The carriage of a stretch wrapper hangs on a chain by a loose steel anchor, and the anchor needs something on the carriage to be screwed to.

Datum is the mast's centre, with heights from the chain joint. The carriage's back wall faces the mast at 120 mm. The anchor lies flat against one side of your part. It has two M10 threads at 100 mm, one 40 mm below the joint and one 10 mm above. The screws come from the other side, with 16 mm heads. The mast's face passes at 60 mm.

The chain pulls upward at 41 mm from the mast's centre, normally with 1.1 kN and at the drive's peak with 2.7 kN. The anchor is taken off at services. We build 40 machines a year, one of these in each.

At the wall the pull has a lever of 79 mm, so the joint there must carry 2.7 kN x 79 mm = 213 N m. Height counts most, because it resists with its square.

The lug is a rectangle of mild steel, 82 mm high, 36 mm deep and 10 mm thick, welded upright to the wall. The section at the wall has 10 x 82² / 6 = 11,200 mm³, which gives 19 MPa.

It ends at 84 mm, 24 mm short of the mast. The two holes are 11 mm, the usual clearance for M10, and lie 16 mm from the lower and upper edges and from the front one. The screw heads therefore bear fully on the plate.

Threads would be wrong here: the anchor has them, and the screws must draw it tight against the lug. The laser cuts outline and holes together.

The model, in build123d:

```python
"""Anchor lug, drawn lying flat: x from the mast's centre, with the wall at -120, y up from the chain joint, and the anchor's side at z = 0."""

from itertools import pairwise
from build123d import *

ADD = Mode.ADD
CUT = Mode.SUBTRACT
THROUGH = (-4000, 4000)
CENTRE = [(0, 0)]


def ends(size):
    """A size about zero, or a pair, as (from, to)."""
    return tuple(sorted(size)) if isinstance(size, tuple) else (-size / 2, size / 2)


CLEAR = {3: 3.4, 4: 4.5, 5: 5.5, 6: 6.6, 8: 9, 10: 11, 12: 13.5}  # ISO 273 clearance holes
SIDE_T = 10
BACK_X = -130
ANCHOR_LUG, ANCHOR_LUG_T = ((-116, -84), (-56, 26)), 10  # the anchor's tail, and the lug on the carriage that it is screwed to
ANCHOR_SCREWS = [(sum(ANCHOR_LUG[0]) / 2, z) for z in (-40, 10)]


def pull(sketch, span, axis="z", mode=ADD):
    low, high = ends(span)
    plane = {"x": Plane.YZ.offset(low), "y": Plane.XZ.offset(-high), "z": Plane.XY.offset(low)}[axis]
    extrude(sketch.moved(plane.location), amount=high - low, dir=plane.z_dir, mode=mode)


def outline(points):
    """A polygon; a third number rounds that corner."""
    with BuildSketch() as sketch:
        turn = sum(a[0] * b[1] - a[1] * b[0] for a, b in pairwise([*points, points[0]]))
        Polygon(*[q[:2] for q in (points if turn > 0 else points[::-1])], align=None)
        for x, y, r in (q for q in points if len(q) == 3 and q[2]):
            fillet(sketch.vertices().sort_by_distance((x, y, 0))[0], r)
    return sketch.sketch


def profile(points, span, axis="z", mode=ADD):
    pull(outline(points), span, axis, mode)


def block(u, v, span, r=0, axis="z", mode=ADD):
    (u0, u1), (v0, v1) = ends(u), ends(v)
    profile([(u0, v0, r), (u1, v0, r), (u1, v1, r), (u0, v1, r)], span, axis, mode)


def rounds(d, span, points=CENTRE, axis="z", mode=ADD):
    with BuildSketch() as sketch:
        with Locations(*points):
            Circle(d / 2)
    pull(sketch.sketch, span, axis, mode)


def holes(d, points=CENTRE, span=THROUGH, axis="z"):
    rounds(d, span, points, axis, CUT)


(_, front), height = ANCHOR_LUG
with BuildPart() as p:
    block((BACK_X + SIDE_T, front), height, (0, ANCHOR_LUG_T))
    holes(CLEAR[10], ANCHOR_SCREWS)

result = p.part
```
